On each side of a robot wrist's fork a hard rubber block stops the bend joint, and this part fixes the block to the fork's flat wall. With y measured outward from the wrist's middle plane and z along the bend axis, the block's foot covers mainly y = 24 to 56 and z = -78 to 46. Two M6 screws enter the wall at (59, 28) and (59, -62), and the rubber leaves 11.5 mm holes for their heads. The block takes up about 100 J over 10 mm, so some 10 kN on average presses it against the wall. At the end of that stroke a swinging steel ring leaves room only to y = 61 at z = 0, and to y = 68 at z = 28. The other side is a mirror image. Each wrist takes two, so 2,400 are needed a year, in foundry spray.

The screws must clamp metal, because rubber under a screw head creeps and the preload goes. So the block is bonded to a 2 mm plate of stainless 304, which also stands the spray.

The collision force presses the plate flat against the wall, so it needs no ribs or bends. Its body follows the rubber's foot, 32 × 124 mm. The screws lie outside that strip, and each gets a round lobe of 7 mm radius with a 6.6 mm hole.

A plain rectangle out to the lobes' edge at y = 66 would be struck by the swinging ring, which comes to y = 61 at mid-height. Between the lobes the edge therefore stays at y = 56.

Being flat, the same plate serves the other side when turned over. It is laser-cut and tumbled.

The part in CadQuery (millimetres):

```python
"""Damper plate, drawn lying flat: x runs outward from the wrist's middle plane, y along the bend axis."""

import cadquery as cq

free = {4: 4.5, 6: 6.6, 8: 9, 12: 13.5}  # clearance holes
damper_near = 56
damper_far = 24
damper_heel = -78
damper_high = 46
damper_screws = [(59, 28), (59, -62)]
damper_plate = 2
damper_lobe_r = 7

blank = (
    cq.Workplane("XY")
    .moveTo((damper_far + damper_near) / 2, (damper_heel + damper_high) / 2)
    .rect(damper_near - damper_far, damper_high - damper_heel)
    .extrude(damper_plate)
    .edges("|Z")
    .fillet(1)
)
lobes = cq.Workplane("XY").pushPoints(damper_screws).circle(damper_lobe_r).extrude(damper_plate)
holes = cq.Workplane("XY").pushPoints(damper_screws).circle(free[6] / 2).extrude(damper_plate)

result = blank.union(lobes).cut(holes)
```
